Closes a robot vacuum's dirt bin, and is what the owner holds to lift the full bin out.

- Datum: centre of the bin's rim, z up, y to the rear.
- Bin: 132 × 73 mm outside, corners 8 mm, walls 1.5 mm leaning in 3° downward. Each short wall has a window at y = 0, 8.4 mm wide, from z = −14.75 to −11.75.
- Inside: a filter across the bin at y = 22.5 to 25.5, up to the rim. Ribs on the end walls guide it; they span y = 20.4 to 27.6 and reach z = −0.5. An air intake, 68 × 9 mm at y = −5.5, opens upward at z = −17; its throat is 390 mm².
- Around the bin the robot's deck lies at z = 1, free for 20 mm beyond each end. The robot's lid lies at z = 4 and should keep the cover down.
- The full bin hangs with under 3 N.
- Opened by thumb, weekly.
- 200,000 a year.

The owner must lift by the cover and later take it off, so it needs a grip and a latch that holds 3 N but yields to a thumb.

It is a 1.5 mm ABS plate with a 2.5 mm skirt, 0.15 mm inside the bin's walls and cut away for the filter. Two pockets, 18 × 26 mm and 10 deep, leave an 8 mm bridge to pinch. Their undersides stay 7 mm above the intake: air leaving to front and rear has 2 × 65 × 7 = 910 mm², over twice the throat.

At each end a tab hangs into the window with a 0.55 mm barb. Its ledge is ramped, so a firm pull frees it. Thumb lips, 24 mm wide, reach 7 mm past the bin and 0.5 above the deck. Two slides form barbs and lips together. Two ribs rise to z = 4, where the lid bears on them.

The part in FreeCAD (millimetres):

```python
"""Bin cover, in the robot's coordinates: the centre of the bin's rim lies at (0, -5.5, 52)."""

import FreeCAD as App
import Part
from FreeCAD import Vector
from math import radians, tan


def pair(x, y):
    return [(x, y), (-x, y)]


TOP = 58
WALL = 2
THIN = 1.5
DRAFT = 1
BLEND = 0.6
THIN_ROOT = THIN / 2
RIB_ROOT = 0.5
TAB_W = 8
CATCH = 40
BARB = 0.55
BIN_W = 132
BIN_L = 73
BIN_Y = -5.5
BIN_CORNER = 8
BIN_TOP = 52
BIN_DRAFT = 3
THUMB_W, THUMB_OUT = 24, 7  # lips at the ends of its cover
FILTER_Y = 18


def oblong(w, l, r, at, z):
    x, y = at
    a, b = w / 2 - r, l / 2 - r
    corners = [Vector(x + a, y + b, z), Vector(x - a, y + b, z), Vector(x - a, y - b, z), Vector(x + a, y - b, z)]
    if not r:
        return Part.makePolygon(corners + corners[:1])
    arcs = [Part.makeCircle(r, c, Vector(0, 0, 1), 90 * i, 90 * i + 90) for i, c in enumerate(corners)]
    edges = []
    for i, arc in enumerate(arcs):
        following = arcs[(i + 1) % 4]
        edges += [arc, Part.makeLine(arc.Vertexes[-1].Point, following.Vertexes[0].Point)]
    return Part.Wire(edges)


def edges_at(shape, z):
    return [e for e in shape.Edges if all(abs(v.Z - z) < 0.01 for v in e.Vertexes)]


def prism(w, l, r, at, z0, z1, draft=DRAFT, blend=0.0):
    """blend rounds the edges at z1."""
    inset = abs(z1 - z0) * tan(radians(draft))
    end = oblong(w - 2 * inset, l - 2 * inset, r - inset if r else 0, at, z1)
    solid = Part.makeLoft([oblong(w, l, r, at, z0), end], True, True)
    return solid.makeFillet(blend, edges_at(solid, z1)) if blend else solid


def rooted(whole, z, radius):
    """The plate with a fillet round the foot of each body that stands on its face at z or hangs from it."""
    feet = []
    for edge in edges_at(whole, z):
        c = edge.CenterOfMass
        # the plate's own outline lies outside these limits
        if abs(c.x) < BIN_W / 2 - 4 and abs(c.y - BIN_Y) < BIN_L / 2 - BIN_CORNER:
            feet.append(edge)
    return whole.makeFillet(radius, feet)


def snap_tabs(x, y, root, lean):
    """Tabs that hang from z = root at +x and -x; each has a barb outside, under z = CATCH. Its ledge is ramped, so a pull frees it."""
    face = lambda z: x - (root - z) * tan(radians(lean))
    tip = CATCH - 3
    points = [(face(tip) - 1.1, tip), (face(tip) - 0.1, tip), (face(CATCH) + BARB, CATCH - 1),
              (face(CATCH) + BARB, CATCH - 0.05 - BARB), (face(CATCH), CATCH - 0.05),
              (x, root), (face(tip) - 1.3, root)]
    profile = Part.makePolygon([Vector(px, y - TAB_W, pz) for px, pz in points + points[:1]])
    tab = Part.Face(profile).extrude(Vector(0, 2 * TAB_W, 0))
    tab = tab.common(prism(2 * BIN_W, TAB_W, 0, (0, y), root, tip))
    return [tab, tab.rotated(Vector(0, y, 0), Vector(0, 0, 1), 180)]


def bin_prism(grow, z0, z1, draft=DRAFT, blend=0.0):
    return prism(BIN_W + 2 * grow, BIN_L + 2 * grow, BIN_CORNER + grow, (0, BIN_Y), z0, z1, draft, blend)


top, grips = BIN_TOP + THIN, pair(13, BIN_Y - 4)

skirt = bin_prism(-THIN - 0.15, BIN_TOP, BIN_TOP - 2.5, BIN_DRAFT + 1)
skirt = skirt.cut(bin_prism(-THIN - 1.4, BIN_TOP - 2.5, BIN_TOP, blend=BLEND))
skirt = skirt.cut(prism(2 * BIN_W, 8.8, 0, (0, FILTER_Y + 0.5), BIN_TOP - 2.5, BIN_TOP))
skirt = skirt.cut(prism(2 * BIN_W, TAB_W + 3, 0, (0, BIN_Y), BIN_TOP - 2.5, BIN_TOP))

cover = bin_prism(0, BIN_TOP, top)
bodies = [prism(18 + 2 * THIN, 26 + 2 * THIN, 5 + THIN, at, BIN_TOP, BIN_TOP - 10, 3, 2 + THIN) for at in grips]
bodies += [prism(1.3, 30, 0.5, at, top, TOP - WALL) for at in pair(60, BIN_Y)]  # the lid bears on these ribs
cover = cover.multiFuse(bodies).removeSplitter()
cover = rooted(cover, BIN_TOP, THIN_ROOT)
cover = rooted(cover, top, RIB_ROOT)
for at in grips:
    cover = cover.cut(prism(18, 26, 5, at, top, top - 10, 3, 2))

lips = [prism(THUMB_OUT + 2.5, THUMB_W, 2, at, top, top + THIN)
        for at in pair(BIN_W / 2 + (THUMB_OUT - 2.5) / 2, BIN_Y)]
tabs = snap_tabs(BIN_W / 2 - THIN - 0.05, BIN_Y, BIN_TOP, BIN_DRAFT)  # a thumb under a lip frees one with 10 N; the full bin hangs on both with under 3
cover = cover.fuse(skirt).multiFuse(lips + tabs).removeSplitter()

result = cover
Part.show(result)
```
